Requirements for the fixed nut of a power diode, moulded into a polyester boss on an alternator's rotor. The datum is its top face, on the diode's axis.

- The diode's M6 × 1 stud enters from above and reaches 7 mm deep. It is unscrewed and replaced in service.
- A conical steel washer, 6.4 mm bore and 14 mm outside, stands on the top face on its inner rim, 6.4 to 7.6 mm in diameter. An aluminium plate lies on the washer.
- Tightening to 3 N m clamps about 2,100 N. Spin adds up to 350 N sideways.
- The boss is 22 mm in diameter. The earthed rotor face is 24.2 mm below the datum; keep live metal 5.5 mm from it.
- During moulding, steel closes the thread at both ends; the core below is 10.5 mm in diameter where it meets the part.
- Warm, moving air.
- 12,000 a year.

The diode must screw in from above again and again, so the thread is cut in solid metal: C360 brass, turned from bar. It is tinned because it is clamped in one joint with the aluminium plate.

At 14 mm diameter the top face matches the washer and leaves nearly 4 mm of resin in the boss. At the lower end the mould's 10.5 mm core shuts on a ring of brass 2.3 mm wide round the thread. The M6 thread runs right through the 11 mm length, so the 7 mm of stud never bottoms. The lower end stays 13.2 mm from the rotor.

The mouth's chamfer is only 0.3 mm. It opens the hole to 6.6 mm, so the washer's inner rim still stands on flat brass out to 7.6 mm.

A knurl resists the tightening torque, and a groove 2 mm wide and 1 mm deep resists pulling. Sideways, 350 N over 14 × 11 mm averages 2.3 MPa on the resin.

CAD program (OpenSCAD, mm):

```openscad
// Diode insert. The diode screws into it from above and clamps plate and spring washer on its chamfered end, metal on metal.
// Drawn upside down: the top face, the datum, is at z = 0, and z runs down into the boss.

$fn = 96;

neck_depth = 1;
neck_w = 2;
brass_chamfer = 0.3;
diode_insert_d = 14;
diode_insert_h = 11;
diode_thread = 6;
bored = true;
eps = 0.01;

// The outside of a brass part: knurled against turning and necked against pulling out.
module anchor(d, height) {
    difference() {
        cylinder(h = height, d = d);  // the knurl is drawn plain
        translate([0, 0, (height - neck_w) / 2])
            linear_extrude(neck_w)
                difference() {
                    circle(d = d + 1);
                    circle(r = d / 2 - neck_depth);
                }
    }
}

module insert() {
    difference() {
        anchor(diode_insert_d, diode_insert_h);
        if (bored) {
            translate([0, 0, -eps])
                cylinder(h = diode_insert_h + 2 * eps, d = diode_thread);
            // chamfer at the bore's mouth, where the stud enters
            translate([0, 0, -eps])
                cylinder(h = brass_chamfer + 2 * eps,
                         r1 = diode_thread / 2 + brass_chamfer + eps,
                         r2 = diode_thread / 2 - eps);
        }
    }
}

insert();
```
